In a robot's elbow, a servo motor drives a reducer through this pinion. Take the motor's flange as datum, with distances along its shaft. The shaft is 19 mm in diameter and 35 mm long. Its key is 6 mm wide, stands 12 mm from the axis and runs from 9 to 25 mm.

Two gears of 52 teeth, module 0.7, lie opposite each other with their centres 25.2 mm from the axis and their teeth between 126 and 134 mm. The way to them is a 24 mm bore that starts at 71 mm; at 141 mm it is closed. Peak torque is 4 N m at up to 3,000 rpm, reversing, in grease. The yearly need is 200.

A centre distance of 25.2 mm at module 0.7 makes 72 teeth in all, so the pinion has 20. Two gears share the torque: 4 / (2 × 0.007) = 286 N each, or about 160 MPa at the tooth root over 8 mm. The teeth reverse all day, so they are case-hardened 16MnCr5. Their sideways forces cancel, which allows a long, slim stem without a bearing.

The blank is turned and then hobbed. The 12 mm stem lies just under the 12.25 mm root diameter, so the hob runs out freely. Torsion there is only 12 MPa. The 15.4 mm tips pass the 24 mm bore, and the end stops at 134 mm, level with the far side of the gears.

A 36 mm hub takes the shaft. Its keyway is blind and ends in an 8 mm cross hole, where tool and chips run out. An M5 set screw at 18 mm bears on the key.

The part in build123d (millimetres):

```python
"""Pinion 20E. Keyed on the motor's shaft, with a set screw on the key."""

import math
from typing import NamedTuple
from build123d import *

WAY = {"+X": (1, 0, 0), "-X": (-1, 0, 0), "+Y": (0, 1, 0), "-Y": (0, -1, 0), "+Z": (0, 0, 1), "-Z": (0, 0, -1)}
PITCH = {3: 0.5, 4: 0.7, 5: 0.8, 6: 1.0, 8: 1.25, 10: 1.5, 12: 1.75, 16: 2.0}
CLEAR = {3: 3.4, 4: 4.5, 5: 5.5, 6: 6.6, 8: 9, 10: 11, 12: 13.5, 16: 17.5}
KEY_PLAY = 0.06  # on a hub's keyway: DIN 6885, D10
CENTRE = [(0, 0)]


class Holes(NamedTuple):
    """Like holes. kind: drill, spot (flat bottom), ream or tap (blind, depth is what fits), ream through or tap through."""
    way: str
    level: float
    at: list
    d: float
    depth: float
    kind: str = "drill"
    fine: float = 0

    @property
    def pitch(self):
        return self.fine or PITCH[self.d]

    @property
    def drilled(self):
        return self.depth + (3 * self.pitch if self.kind == "tap" else 0)

    def only(self, k):
        return self._replace(at=[self.at[k]])

    def frames(self, lift=0):
        return [on(self.way, self.level, p) * Pos(0, 0, lift) for p in self.at]

    def rooms(self):
        r, steps = self.d / 2, [(self.d / 2, -self.depth)]
        if self.kind == "tap":
            steps += [(r - self.pitch / 2, -self.depth), (r - self.pitch / 2, -self.drilled)]
        room = spun([(0, 0), (r, 0), *steps, (0, -self.drilled)])
        return [room.moved(f) for f in self.frames()]


class Seat(NamedTuple):
    """A round, flat-bottomed bore with a lead-in chamfer."""
    way: str
    level: float
    d: float
    depth: float
    lead: float = 0.5
    at: tuple = (0, 0)

    def rooms(self):
        r = self.d / 2
        mouth = [(r + self.lead, 0), (r, -self.lead)] if self.lead else [(r, 0)]
        return [spun([(0, 0), *mouth, (r, -self.depth), (0, -self.depth)]).moved(on(self.way, self.level, self.at))]


class Pin(NamedTuple):
    """A dowel, fast in one piece. It stands `out` of it, and slides into the next."""
    d: int
    length: int
    out: float

    @property
    def size(self):
        return f"ISO2338 {self.d}x{self.length}"

    def fast(self, way, level, at):
        return Holes(way, level, at, self.d, self.length - self.out + 1, "ream")

    def free(self, way, level, at):
        return Holes(way, level, at, self.d, self.out + 1, "ream")


def polar(r, angle, centre=(0, 0)):
    return centre[0] + r * math.cos(math.radians(angle)), centre[1] + r * math.sin(math.radians(angle))


def circle_of(count, d, first=0, centre=(0, 0)):
    return [polar(d / 2, first + 360 * k / count, centre) for k in range(count)]


def oblong(u0, u1, v0, v1, r=0):
    return [(u0, v0, r), (u1, v0, r), (u1, v1, r), (u0, v1, r)]


def across(axis, level=0):
    """The sketch plane square to an axis."""
    return {"X": Plane.YZ.offset(level), "Y": Plane.XZ.offset(-level), "Z": Plane.XY.offset(level)}[axis[-1]]


def on(way, level=0, at=(0, 0)):
    """A frame on a face, with z out of it."""
    return Location(Plane(across(way, level).from_local_coords(tuple(at)), x_dir=WAY["+Y" if "X" in way else "+X"], z_dir=WAY[way]))


class Motor(NamedTuple):
    """An AC servo motor. Its flange is z = 0, the shaft points to -z, the plugs to +y."""
    frame: float
    corner: float  # across the clipped corners
    pilot: float
    bolts: float
    screw: int
    flange: float
    stator: float  # where stator, brake and encoder end
    brake: float
    length: float
    cap: float
    shaft: float
    reach: float
    key: tuple  # width, and its top from the axis
    plug: tuple  # place along z, width, height
    grams: int
    tapped: bool = False
    draw: tuple = ()  # the tap in the shaft's end: size and depth
    mate: float = 0  # how far the leads' round plugs stand out of their sockets

    @property
    def holes(self):
        return Holes("+Z", self.flange, circle_of(4, self.bolts, 45), self.screw if self.tapped else CLEAR[self.screw], self.flange)

    @property
    def draw_tap(self):
        return Holes("-Z", -self.reach, CENTRE, *self.draw)

    @property
    def signal_at(self):
        return 0, self.cap / 2 + self.plug[2], (self.brake + self.length) / 2


class Cycloid(NamedTuple):
    """A cycloidal reducer. The case's seat is z = 0, the motor lies toward +z."""
    flange: float
    thick: float
    bolts: float
    screw: int
    pilot: float
    back: float
    nose: float
    carrier: float
    face: float  # the output face lies this far below the seat
    out_bolts: float
    out_screw: int
    module: float
    hollow: float
    grams: int
    pin: Pin
    pin_at: tuple

    @property
    def case_at(self):
        return circle_of(16, self.bolts, 11.25)

    @property
    def out_at(self):
        return [polar(self.out_bolts / 2, side + a) for side in (90, 270) for a in (-32, 0, 32)]

    @property
    def cranks(self):
        return circle_of(2, self.module * (PINION_TEETH + CRANK_TEETH))


PIN_8 = Pin(8, 16, 8)
M80 = Motor(80, 104, 70, 90, 5, 8, 69, 104, 124, 72, 19, 35, (6, 12), (48, 16, 10), 3100)
PINION_TEETH = 20
CRANK_TEETH = 52
BACKLASH = 0.08
RV20 = Cycloid(145, 20, 135, 6, 124, 20, 15, 108, 45, 78, 10, 0.7, 24, 4700, PIN_8, (8, 27))


class Pinion(NamedTuple):
    """z = 0 is the motor's flange; steps are (diameter, where it ends)."""
    motor: Motor
    module: float
    start: float
    steps: list
    end: float
    keyway: float
    holes: list

    @property
    def run_out(self):
        """A cross hole at the blind keyway's end, into which the tool and its chips run out"""
        hub = self.steps[0][0] / 2
        return Holes("+X", hub, [(0, -self.start - self.keyway - 2)], self.motor.key[0] + 2, hub - self.motor.shaft / 2 + 2)


J3_SEAT, J3_MOTOR = -23, 68
J3_FACE = J3_SEAT - RV20.face
PINION_20_END = J3_MOTOR - J3_FACE - 2
PINION_SET = Holes("+X", 18, [(0, -18)], 5, 9, "tap through")
PINION_20 = Pinion(M80, RV20.module, 6, [(36, 42), (20, 66), (12, 120)], PINION_20_END, 22, [PINION_SET])


def bends(corners):
    """Each corner as (where its round starts, its middle, where it ends); a sharp one is a single point."""
    out = []
    for before, corner, after in zip(corners[-1:] + corners[:-1], corners, corners[1:] + corners[:1]):
        p, r = Vector(corner[:2]), corner[2] if len(corner) > 2 else 0
        if not r:
            out.append((p,))
            continue
        a, b = (Vector(before[:2]) - p).normalized(), (Vector(after[:2]) - p).normalized()
        half = math.radians(a.get_angle(b)) / 2
        out.append((p + a * r / math.tan(half), p + (a + b).normalized() * (r / math.sin(half) - r), p + b * r / math.tan(half)))
    return out


def outline(corners):
    """A face through corners (u, v) or (u, v, radius)."""
    runs, edges = bends(corners), []
    for run, after in zip(runs, runs[1:] + runs[:1]):
        if len(run) == 3:
            edges.append(Edge.make_three_point_arc(*run))
        if (run[-1] - after[0]).length > 1e-4:
            edges.append(Edge.make_line(run[-1], after[0]))
    return Face(Wire(edges))


def spun(profile):
    return Solid.revolve(outline(profile).moved(Location(Plane.XZ)), 360, Axis.Z)


def prism(face, axis, start, end, taper=0, mode=Mode.ADD):
    """Extrudes a face along an axis, from one level to another."""
    way = Vector(WAY["+" + axis[-1]]) * math.copysign(1, end - start)
    placed = face.moved(Location(across(axis, start)))
    extrude(placed if placed.normal_at().dot(way) > 0 else -placed, abs(end - start), taper=taper, mode=mode)


def turn(profile, axis="Z", at=(0, 0), mode=Mode.ADD):
    """Revolves a profile of (radius, level) or (radius, level, round)."""
    along, radial = Vector(WAY["+" + axis[-1]]), Vector(WAY["-Y" if "X" in axis else "-X"])
    origin = across(axis).from_local_coords(tuple(at))
    revolve(outline(profile).moved(Location(Plane(origin, radial, radial.cross(along)))), Axis(origin, along), mode=mode)


def rod(d, start, end, axis="Z", at=(0, 0), bore=0, mode=Mode.ADD):
    turn([(bore / 2, start), (d / 2, start), (d / 2, end), (bore / 2, end)], axis, at, mode)


def block(corners, start, end, axis="Z", mode=Mode.ADD):
    prism(outline(corners), axis, start, end, mode=mode)


def machine(*features):
    """Cuts holes, seats, grooves and pockets."""
    add([room for feature in features for room in feature.rooms()], mode=Mode.SUBTRACT)


def gear(module, teeth, first=0):
    """A spur gear's face: 20 degree involutes, one tooth on the angle first."""
    base, root, tip = module * teeth / 2 * math.cos(math.radians(20)), module * (teeth / 2 - 1.25), module * (teeth / 2 + 1)
    involute = lambda r: math.sqrt(max((r / base) ** 2 - 1, 0)) - math.acos(min(base / r, 1))
    half = lambda r: math.degrees((math.pi / 2 - BACKLASH / module) / teeth + involute(module * teeth / 2) - involute(r))
    low, edges = max(base, root), []
    for k in range(teeth):
        angle = first + 360 * k / teeth
        rise, fall = ([polar(r, angle + side * half(r)) for r in (low, (low + tip) / 2, tip)] for side in (-1, 1))
        edges += [Edge.make_three_point_arc(*rise), Edge.make_line(rise[-1], fall[-1]), Edge.make_three_point_arc(*fall[::-1])]
        gap = [fall[0], polar(root, angle + half(low)), polar(root, angle + 360 / teeth - half(low)), polar(low, angle + 360 / teeth - half(low))]
        edges += [Edge.make_line(a, b) for a, b in zip(gap, gap[1:]) if math.dist(a, b) > 1e-4]
    return Face(Wire(edges))


def keyway(motor, start, end):
    half = (motor.key[0] + KEY_PLAY) / 2
    block(oblong(0, motor.key[1] + 0.3, -half, half), start, end, mode=Mode.SUBTRACT)


def pinion_profile(p):
    """The blank's outside, from the motor's end to the teeth."""
    tip, points, level = p.module * (PINION_TEETH / 2 + 1), [(p.steps[0][0] / 2 - 1, -p.start)], -p.start - 1
    for d, end in p.steps:
        points += [(d / 2, level), (d / 2, -end)]
        level = -end - 3
    return points + [(tip, level), (tip, -p.end)]


p = PINION_20

with BuildPart() as part:
    turn([(0, -p.start), *pinion_profile(p), (2, -p.end), (0, 3.5 - p.end)])
    with BuildPart(mode=Mode.SUBTRACT):
        rod(p.steps[0][0], -p.steps[-1][1], -p.end)
        prism(gear(p.module, PINION_TEETH), "Z", -p.steps[-1][1], -p.end, mode=Mode.SUBTRACT)
    machine(Seat("+Z", -p.start, p.motor.shaft, p.motor.reach - p.start), p.run_out, *p.holes)
    keyway(p.motor, -p.start, -p.start - p.keyway)

result = part.part
```
